- The fixed half of a plain bearing that steadies a pump shaft just above its lowest impeller.
- It runs on a silicon carbide sleeve, 15.92 mm in diameter, at about 3,440 rpm, with 0.08 mm of play.
- It sits in a steel holder, whose underside is the datum. The floor is 1.5 mm thick, with a 22.3 mm hole that has two flats 19.9 mm apart. Above it the bore is 23.5 mm, up to a lip at 7.2 mm that closes to 20.7 mm after assembly.
- An O-ring of 1.5 mm cord lies in the holder, in a groove of 25.4 mm diameter from 3.2 to 5.2 mm. The part is pushed into it from above, and must float in it by 0.25 mm a side to line up with the shaft.
- Side load about 25 N, estimated; no thrust.
- Lubricated only by emulsion with fine grit, up to 60 °C. Target life 10,000 hours.
- One a pump, 6,000 a year.

Grit in the coolant would wear a soft bush, so this one is silicon carbide, as hard as the sleeve in it. It is pressed, fired and then ground in the bore and on the outside. Everything else has to come out of the press as it is, and the shape is kept simple for that.

The bore is 16 mm, for 0.08 mm of play. Over the 7 mm height, less two 0.3 mm chamfers, 25 N gives only 25 / (16 × 6.4) = 0.24 MPa.

The outside is 23 mm, which leaves the 0.25 mm of float and squeezes the O-ring by 20%. The O-ring sits near mid-height, so the bush can tilt to follow the shaft.

The foot is 21.8 mm across, with flats 19.4 mm apart that keep it from turning. I don't cut them deeper, as the wall there is already down to 1.7 mm. A 1 mm cone above the foot spreads the O-ring as the bush goes in. The top ends 0.2 mm under the lip.

CAD program (CadQuery, mm):

```python
"""Carbide bush. It floats in an O-ring, and lines itself up with the shaft. The flats of its foot keep it from turning."""

import cadquery as cq

SLEEVE_D = 16
EDGE = 0.3
BUSH_D = 23
BUSH_H = 7
BUSH_FOOT = (21.8, 19.4, 1.5)

stock = 0

foot, flats, step = BUSH_FOOT
r = BUSH_D / 2 + stock

flatted = (
    cq.Workplane("XY")
    .circle(foot / 2)
    .extrude(step)
    .intersect(cq.Workplane("XY").rect(2 * foot, flats).extrude(step))
)

bush = (
    cq.Workplane("XZ")
    .polyline([(0, step), (foot / 2, step), (r, step + 1), (r, BUSH_H - EDGE - stock), (BUSH_D / 2 - EDGE, BUSH_H), (0, BUSH_H)])
    .close()
    .revolve(360, (0, 0, 0), (0, 1, 0))
    .union(flatted)
    .cut(cq.Workplane("XY").circle(SLEEVE_D / 2 - stock).extrude(BUSH_H))
    .edges(cq.selectors.RadiusNthSelector(0))
    .chamfer(EDGE + stock)
)

result = bush
```
